Wires that twist must be held still at the end of the twisting length. This holder does so twice inside a robot's elbow.

It fixes to the rear ends of two hexagon posts with M4 threads, 57 mm apart on a level line. Datum: the middle of that line, in the posts' end plane. The forearm's wires, two bundles up to 5 mm thick side by side, come rearward along an axis 3 mm above the datum. They must be tied on that axis, about 11 mm behind the plane. The arm's two bundles come up by the right-hand post and must be tied 15.5 mm below it, running upright.

A 40 mm wide motor, centred, fills the space from 11.5 mm below the line downwards. The housing's walls are 37 mm from the middle. Ties are 5 mm wide or less and must not slip off. It's dry in there. 1,200 a year.

The two tie points lie in different directions, one rearward and one down, so a flat yoke with a bent leg and a straight tab reaches both. It is 2 mm DC01, laser-cut, bent once and zinc plated.

The yoke arches over the forearm's wires from post to post, which leaves their axis free. From its middle the leg folds back just above the wires, and the tie pulls them up against it. The tab hangs from the right-hand post between motor and wall. It is 11 mm wide, with 3 mm to each.

Each tie sits on a neck 7 mm wide and 9 long. The 11 mm head beyond it keeps the tie from slipping off the end. The corners in the necks have 1 mm radii, and the piece is deburred, as wires lie against it.

The part in CadQuery (millimetres):

```python
"""Elbow stay.

The origin is in the posts' end plane, 9.5 above the middle of the line between them. x points down, y to the right, z rearward.
"""

import math
import cadquery as cq

ELBOW_OFFSET = 50
PLATE = 2
CLEAR = {2.5: 2.9, 3: 3.4, 4: 4.5, 5: 5.5, 6: 6.6, 8: 9}
J4_LUG = (28.5, 47)


def prism(start, end, height):
    """A plate bounded by two circles (u, v, r) and the tangents round them."""
    (u0, v0, r0), (u1, v1, r1) = start, end
    way = math.atan2(v1 - v0, u1 - u0)
    turn = math.pi / 2 + math.asin((r1 - r0) / math.hypot(u1 - u0, v1 - v0))

    def rim(circle, angle):
        u, v, r = circle
        return u + r * math.cos(angle), v + r * math.sin(angle)

    return (
        cq.Workplane("XY")
        .moveTo(*rim(start, way - turn))
        .lineTo(*rim(end, way - turn))
        .threePointArc(rim(end, way), rim(end, way + turn))
        .lineTo(*rim(start, way + turn))
        .threePointArc(rim(start, way + math.pi), rim(start, way - turn))
        .close()
        .extrude(height)
    )


def fold(width, thick, angle=90):
    """A bend upward, of inner radius one thickness, from the y axis."""
    return (
        cq.Workplane("YZ")
        .moveTo(0, thick / 2)
        .rect(width, thick)
        .revolve(angle, (0, 2 * thick, 0), (-1, 2 * thick, 0))
    )


ELBOW_STAY_SCREWS = [(ELBOW_OFFSET + 6.5 - J4_LUG[1], s * J4_LUG[0]) for s in (-1, 1)]
TIE_NECK, ELBOW_TIES = (9, 7), {"J3": 25, "J4": 7}  # neck: length, width; its place on the tab, and on the leg

(length, width), (screw, tab) = TIE_NECK, ELBOW_STAY_SCREWS[1]


def tie(neck):
    """A tongue along x, with a neck for a cable tie."""
    end, half = neck + length / 2 + 2.5, width / 2 + 2
    notches = (
        cq.Workplane("XY")
        .pushPoints([(neck, s * half) for s in (-1, 1)])
        .rect(length, 4)
        .extrude(PLATE)
        .edges("|Z")
        .fillet(1)
    )
    return (
        cq.Workplane("XY")
        .box(end, 2 * half, PLATE, centered=(False, True, False))
        .edges("|Z and >X")
        .fillet(1)
        .cut(notches)
    )


arm = prism((-4.5, 15, 4.5), (screw, tab, 5.5), PLATE)
leg = tie(ELBOW_TIES["J4"]).rotate((0, 0, 2 * PLATE), (0, 1, 2 * PLATE), -90)
holes = cq.Workplane("XY").pushPoints(ELBOW_STAY_SCREWS).circle(CLEAR[4] / 2).extrude(PLATE)

stay = (
    cq.Workplane("XY")
    .moveTo(-4.5, 0)
    .rect(9, 30)
    .extrude(PLATE)
    .union(arm)
    .union(arm.mirror("XZ"))
    .union(tie(ELBOW_TIES["J3"] - screw).translate((screw, tab, 0)))
    .union(fold(width + 4, PLATE))
    .union(leg)
    .cut(holes)
)

result = stay
```
